The chamber of a pool cleaner encloses a soft, pulsing tube. This is its lower end, which turns in the body. Stations s run up the axis; mm.

- Body: bore radius 22.3 up to s 22, 24.2 at s 23, 26.5 at s 42, 31 at s 62.
- Soft tube's inlet: a flange with a hooked skirt, inner radius 19.6, s 5 to 8, outside 21.5. Then ribs of radius 19.3 to s 19, which need about 0.7 of squeeze.
- Tube above: half width 19.3 at s 46 and 20.2 from s 59; shut flat, 22 at s 73.
- Upper chamber: bore radius 25.3, s 76 to 92, outside 27.8. Three windows on each of two opposite sides, 4.7 wide, 8.5 apart, s 80 to 84.
- The tube pulls with about 100 N in a surge, and is changed through this end.
- The joint must not leak.
- 50,000 a year, chlorinated water.

The soft tube must be held at its inlet and have room to flatten above it, so this piece is a sleeve that flares. It is ASA, which can be cemented, injection moulded round a core that draws out at the wide end.

At the bottom a lip of 20.1 mm radius stands 3.2 mm proud. The tube's skirt stretches 0.5 mm over it. That grip is worth only a few newtons; against the surge the flange hooks round the lip, and the body's bore, less than 0.5 mm outside the skirt, keeps it from spreading off. So the tube is held fully only while the nose sits in the body. The bore behind it has a radius of 18.5 mm and squeezes the ribs by about 0.7 mm.

Outside, a radius of 22 mm leaves at least 0.3 mm of play in the body. Inside, the flare opens to about 23 mm, so the flattened tube has about 1 mm to spare.

The top is a spigot nearly 16 mm long for cement. The windows open into this joint, so what makes it tight is an unbroken ring of cement above them, on the good 6 mm from s 84 to the spigot's chamfer. Six barbs snap into the windows and hold it while the cement sets.

The model, in CadQuery:

```python
"""Chamber nose."""

import math
import cadquery as cq

CORE_DRAFT = 0.5
BARB = 0.7
NOSE_R, NOSE_BORE, NOSE_S = 22, 18.5, (5, 31)
NOSE_LIP_R, NOSE_LIP_L = 20.1, 3
CHAMBER_R = 27.5
JOINT_S = (76, 92)
JOINT_R = 25.3
CATCHES, CATCH_PITCH, CATCH_W, CATCH_S = 3, 8.5, 4.5, (80, 84)


def lean(depth, angle=CORE_DRAFT):
    return depth * math.tan(math.radians(angle))


def nose_inside():
    flare = JOINT_R - 2.2
    return [
        (NOSE_BORE + 0.3, NOSE_S[0]),
        (NOSE_BORE, NOSE_S[0] + 0.4),
        (NOSE_BORE + lean(NOSE_S[1]), NOSE_S[1] - 2),
        (flare - 1.2, 50),
        (flare - lean(JOINT_S[1] - 58), 58),
        (flare, JOINT_S[1] - 0.3),
    ]


spigot, step = JOINT_R - 0.08, NOSE_S[0] + NOSE_LIP_L + 0.2

barb_strips = (
    cq.Workplane("XY")
    .workplane(offset=JOINT_S[0])
    .rarray(CATCH_PITCH, 1, CATCHES, 1)
    .rect(CATCH_W - 0.6, 4 * JOINT_R)
    .extrude(10)
)
barbs = (
    cq.Workplane("XZ")
    .polyline([
        (spigot - 1, CATCH_S[0] + 0.1),
        (spigot + BARB, CATCH_S[0] + 0.1),
        (spigot + BARB, CATCH_S[0] + 1.2),
        (spigot - 0.2, CATCH_S[1] - 0.2),
        (spigot - 1, CATCH_S[1] - 0.2),
    ])
    .close()
    .revolve(360, (0, 0, 0), (0, 1, 0))
    .intersect(barb_strips)
)

nose = (
    cq.Workplane("XZ")
    .moveTo(NOSE_R, NOSE_S[1])
    .lineTo(CHAMBER_R - 1.2, 57)
    .tangentArcPoint((CHAMBER_R, 67), relative=False)
    .lineTo(CHAMBER_R, JOINT_S[0] - 0.2)
    .polyline([
        (spigot, JOINT_S[0]),
        (spigot, JOINT_S[1] - 1.3),
        (spigot - 0.6, JOINT_S[1] - 0.3),
        *nose_inside()[::-1],
        (NOSE_LIP_R - 0.3, NOSE_S[0]),
        (NOSE_LIP_R, NOSE_S[0] + 0.4),
        (NOSE_LIP_R, step),
        (NOSE_R - 0.5, step + 0.1),
        (NOSE_R, step + 1),
    ], includeCurrent=True)
    .close()
    .revolve(360, (0, 0, 0), (0, 1, 0))
    .union(barbs)
)

result = nose
```
